Upper half of the switch housing on the handle of a stair-climbing truck, worked by the operator's thumbs in rain (IP33). All positions are from the middle of the grip, a 22.2 mm tube lying along Y. X points forward, and with the truck upright the housing's top slopes 40 degrees down to the rear. The lower half ends 1 mm below the grip's axis, measures 50 x 112 mm (X from -30 to 20) and sends up four 2.9 mm tapping screws at X -24.5 and 14.5, Y ±50.5. Inside hangs a 40 x 55 mm circuit board, its upper face 14.6 mm above the axis, with screws at X ±11, Y ±23.5. Two silicone keys stand on it at X 0, Y ±12.5: caps of 12 mm whose tops reach 25 mm, inside sealing walls of 20 mm that need a ceiling at 21 mm. A stop button with a 12 mm bush sits at X -18.2, Y 36.5. Rubber gaskets fill the joint. We need 400 a year.

Sealing faces, screw bosses and key seats all have to sit true to each other in one thin shell, so I mould it in ABS. At 400 a year the mould must stay simple: every hole and boss points along the opening direction, so it needs no slides.

The wall is 2 mm with 2 degrees of draft. Two ribs are cut to the grip and clamp it at Y ±48.5. They are 1.2 mm thick at the rim, but their draft brings them to 1.6 mm at the roof, 0.8 of its wall where 0.6 is the usual limit, so a faint sink line will show over each. It lies clear of the sealing faces. Over the ends the rim arches 1 mm clear of the tube, for the gasket. Ribs and bosses meet the walls in 0.8 mm radii.

Corner bosses take the housing's screws, and four shorter ones carry the board. Under the ceiling a ring 1.5 mm deep centres each key's sealing wall. Outside, a 3 mm collar round each 14 mm key hole guards against a stray press, and a 3 mm notch lets its water out to the rear. The stop button gets a plain 12.2 mm hole.

The part in CadQuery (millimetres):

```python
"""Pod top."""

import math
import cadquery as cq

SIDES = (-1, 1)  # right (near), left (far); sizes named _Y are distances from the middle
PILOT = {2.9: 2.3, 3.5: 2.7, 4.2: 3.3}  # for tapping screws
HANDLE_D = 22.225
POD_X0 = -30
POD_X1 = 20
POD_LONG = 112
POD_TOP = 23
POD_WALL, POD_R, POD_SPLIT, POD_DRAFT = 2, 7, 1, 2
POD_SCREWS = [(x, s * (POD_LONG / 2 - 5.5)) for x in (POD_X0 + 5.5, POD_X1 - 5.5) for s in SIDES]
SADDLE_Y, SADDLE_T = 48.5, 1.2  # two ribs in each half clamp the grip
POD_ROOT = 0.8  # the radius in which ribs and bosses meet the walls
PAD_Z = 13
BOARD_T = 1.6
PAD_SCREWS, PAD_PILOT_DEEP = [(x, y) for x in (-11, 11) for y in (-23.5, 23.5)], 7.2
KEYS = [(0, s * 12.5) for s in SIDES]
KEY_HOLE = 14
KEY_WALL = (16, 20)
COLLAR_HIGH, COLLAR_NOTCH, KEY_SEAT = 3, 3, (1.1, 1.5)  # a collar stands over each key, and drains backward; a ring under the ceiling locates the key
STOP_AT = (-18.2, 36.5)


def creases(solid):
    """The edges at which two faces meet at an angle."""
    edges = []
    for edge in solid.Edges():
        middle = edge.positionAt(0.5)
        sides = [face.normalAt(middle) for face in edge.ancestors(solid, "Face").Faces()]
        if sides[0].getAngle(sides[-1]) > math.radians(5):
            edges.append(edge)
    return edges


def cones(points, z, r_low, r_high, high):
    """Upright cones that stand on these points at height z."""
    cone = cq.Solid.makeCone(r_low, r_high, high)
    return cq.Workplane(origin=(0, 0, z)).pushPoints(points).eachpoint(lambda at: cone.moved(at), True)


def drafted_block(long_x, long_y, r, high):
    """A block with round corners that stands on the parting face and narrows upward."""
    return (
        cq.Workplane(origin=((POD_X0 + POD_X1) / 2, 0, POD_SPLIT))
        .sketch()
        .rect(long_x, long_y)
        .vertices()
        .fillet(r)
        .finalize()
        .extrude(high, taper=POD_DRAFT)
    )


def pod_skin(high):
    """Half of the switch pod as a solid, from its parting face."""
    skin = drafted_block(POD_X1 - POD_X0, POD_LONG, POD_R, high - POD_SPLIT)
    return skin.faces(">Z").edges().fillet(2 * POD_WALL)


def round_grip(gap=0):
    """The grip as a solid, so much thicker all round."""
    return cq.Workplane("XZ").circle(HANDLE_D / 2 + gap).extrude(POD_LONG, both=True)


def pod_shell(high, boss_r):
    """That half hollowed, with a boss in each corner and two saddles for the grip."""
    deep = high - POD_SPLIT - POD_WALL
    rib_high = deep + 0.5
    splay = rib_high * math.tan(math.radians(0.6))
    saddles = (
        cq.Workplane("YZ", origin=(POD_SCREWS[0][0], 0, 0))
        .polyline([
            (SADDLE_Y - SADDLE_T / 2, POD_SPLIT),
            (SADDLE_Y + SADDLE_T / 2, POD_SPLIT),
            (SADDLE_Y + SADDLE_T / 2 + splay, POD_SPLIT + rib_high),
            (SADDLE_Y - SADDLE_T / 2 - splay, POD_SPLIT + rib_high),
        ])
        .close()
        .extrude(POD_SCREWS[-1][0] - POD_SCREWS[0][0])
        .mirror("XZ", union=True)
    )
    hollow = (
        drafted_block(POD_X1 - POD_X0 - 2 * POD_WALL, POD_LONG - 2 * POD_WALL, POD_R - POD_WALL, deep)
        .faces(">Z")
        .edges()
        .fillet(POD_WALL)
        .cut(cones(POD_SCREWS, POD_SPLIT, boss_r, boss_r + 0.3, deep))
        .cut(saddles)
    )
    roots = [e for e in creases(hollow.val()) if e.positionAt(0.5).z > POD_SPLIT + POD_ROOT]
    hollow = hollow.newObject(roots).fillet(POD_ROOT)
    return (
        pod_skin(high)
        .cut(hollow)
        .cut(round_grip(POD_SPLIT))
        .union(saddles)
        .cut(round_grip())
    )


def key_collars():
    """As solids, before the keys' holes go through them."""
    notches = (
        cq.Workplane(origin=(0, 0, POD_TOP))
        .pushPoints([(x - KEY_HOLE / 2, y) for x, y in KEYS])
        .rect(KEY_HOLE, COLLAR_NOTCH)
        .extrude(COLLAR_HIGH)
    )
    collars = cq.Workplane().union(cones(KEYS, POD_TOP, KEY_HOLE / 2 + 2.2, KEY_HOLE / 2 + 1.6, COLLAR_HIGH))
    return collars.cut(notches)


seat, ceiling, locating = PAD_Z + BOARD_T, POD_TOP - POD_WALL, KEY_WALL[1] / 2 + 0.2

pad_pilots = (
    cq.Workplane(origin=(0, 0, seat))
    .pushPoints(PAD_SCREWS)
    .circle(PILOT[2.9] / 2)
    .extrude(PAD_PILOT_DEEP)
)
key_seats = (
    cq.Workplane(origin=(0, 0, ceiling))
    .pushPoints(KEYS)
    .circle(locating + KEY_SEAT[0])
    .circle(locating)
    .extrude(-KEY_SEAT[1])
)
stop_hole = cq.Workplane(origin=(*STOP_AT, POD_TOP)).circle(12.2 / 2).extrude(-POD_WALL)

top = (
    pod_shell(POD_TOP, 3.9)
    .union(cones(PAD_SCREWS, seat, 2.9, 3.1, ceiling - seat + 0.5))
    .edges(cq.selectors.BoxSelector((-12, -24.5, ceiling - 0.1), (12, 24.5, ceiling + 0.1)))
    .fillet(POD_ROOT)
    .cut(pad_pilots)
    .cut(cones(POD_SCREWS, 0, PILOT[2.9] / 2 + 0.05, PILOT[2.9] / 2 - 0.15, POD_TOP - 2 * POD_WALL))
    .union(key_seats)
    .union(key_collars())
    .cut(cones(KEYS, ceiling, KEY_HOLE / 2 + 0.1, KEY_HOLE / 2, POD_WALL + COLLAR_HIGH))
    .cut(stop_hole)
)

result = top
```
